- Floor of a drawer that stores folded linen in the stand of a book press.
- Datum: the drawer's centre line and its rear face.
- Side walls: inner faces 500 mm apart, each with a groove 4 deep and 6.5 high.
- Front board: inner face 282 ahead of the datum, with a groove of the same size and height.
- Back board: 12 thick, its underside 6 above the grooves' lower edges. The floor slides in under it from behind, after the walls are glued.
- The back has holes for countersunk 3 x 20 screws, 130 each side of the centre line and 6 ahead of the datum; the screws may enter it by 14.
- Clearance under the floor: 10.
- Load: 50 N of linen, spread out.
- Air from 35 to 65% humidity, sometimes with damp cloth.
- 120 a year.

Solid wood would swell across the drawer's depth or width and need room for it. Plywood hardly moves, so the sheet can fit closely: 507 x 285.5 x 6 mm, with 0.5 mm left at the floor of each groove.

Six millimetres fits the grooves and just passes under the back. If the side grooves alone carried the 50 N over 500 mm, the sheet would sag about 2.6 mm, taking 6,000 MPa for its stiffness. The front and back hold it too, and there are 10 mm below.

Two screws up into the back keep it from sliding out, and let it be replaced. Their holes are 3.4 mm, countersunk from below so that no head hangs down. The shop saws it from sheet and drills it; the edges stay plain.

The part in CadQuery (millimetres):

```python
"""Drawer bottom. The rear edge is y = 0."""

import cadquery as cq

SIDES = (-1, 1)
WIDTH = 620
LEG = 48
RAIL_L = WIDTH - 2 * LEG
SLIP = 0.5  # play of what is pushed in dry
DRAWER_PLAY = 1
DRAWER_W = RAIL_L - 2 * DRAWER_PLAY
FRONT_T = 18
WALL_T = 11
DRAWER_L, BACK_T = 300, 12
BOTTOM_T = 6
BOTTOM_IN = 4
BOTTOM_W, BOTTOM_L = DRAWER_W - 2 * (WALL_T - BOTTOM_IN + SLIP), DRAWER_L - FRONT_T + BOTTOM_IN - SLIP
SHORT_SCREW = (3, 20, 2, 3.4)
BOTTOM_SCREW_X = 130

d, _, _, clear = SHORT_SCREW
bottom = (
    cq.Workplane("XY")
    .box(BOTTOM_W, BOTTOM_L, BOTTOM_T, centered=(True, False, False))
    .translate((0, -BOTTOM_L, 0))
    .faces("<Z")
    .workplane(origin=(0, -BACK_T / 2, 0))
    .pushPoints([(s * BOTTOM_SCREW_X, 0) for s in SIDES])
    .cskHole(clear, 2 * d, 90)
)

result = bottom
```
